Inside one end of a long roller brush, a fixed steel tube carries the bearing of the drive shaft. This part closes that tube and holds the bearing.

- The tube is 159 mm outside with a 4 mm wall. Its end is counterbored to 153 mm, 4 mm deep.
- The bearing is a round flange unit with a 90 mm spigot, 8 mm long, and four 14 mm holes on a 110 mm circle. Its flange is 9 mm thick, and its bolts are M12 x 25, with no way to reach nuts inside the tube.
- The bearing must line up with the motor's seat, 155 mm further along the same tube assembly.
- Load: half the wet roller, about 1 kN, and three times that in shocks. A greased sliding fit on the shaft keeps end thrust down to its friction.
- Damp, and hard to reach once built.
- One a machine, 30 a year.

A disc of S355, 152.7 mm across, drops into the tube's counterbore with 0.3 mm of play and is located for welding without a jig.

It is 12 mm thick. The bearing's 8 mm spigot then seats over its full length, and the M12 bolts, which can't have nuts, get 12 mm of thread. The four threads sit at 45° on the 110 mm circle. That circle leaves only 4 mm of metal between thread and bore. It is the thinnest place, but at 3 kN of shock shared by spigot and bolts it is lightly loaded.

Welding would pull a finished bore out of line. The disc is therefore laser cut with its centre hole 2 mm small, welded in, and bored to 90 mm in the same clamping as the motor's seat. The shaft's coupling then has little misalignment to take up.

The part in OpenSCAD (millimetres):

```openscad
// Lantern end.

$fn = 192;

PLATE = 12;  // the disc's thickness

REGISTER = [153, 4];
REGISTER_PLAY = 0.3;
BEARING_SPIGOT = [90, 8];

pilot = BEARING_SPIGOT[0];
bolt_hole = 12;

eps = 0.01;

function polar(radius, angle, centre = [0, 0]) =
    centre + radius * [cos(angle), sin(angle)];

function circle_of(radius, count, start = 0, centre = [0, 0]) =
    [for (k = [0 : count - 1]) polar(radius, start + 360 * k / count, centre)];

DRIVE_BEARING_BOLTS = circle_of(55, 4, 45);

module holes(d, points) {
    for (p = points)
        translate([p[0], p[1], -eps])
            cylinder(d = d, h = PLATE + 2 * eps);
}

difference() {
    cylinder(d = REGISTER[0] - REGISTER_PLAY, h = PLATE);
    holes(pilot, [[0, 0]]);
    holes(bolt_hole, DRIVE_BEARING_BOLTS);
}
```
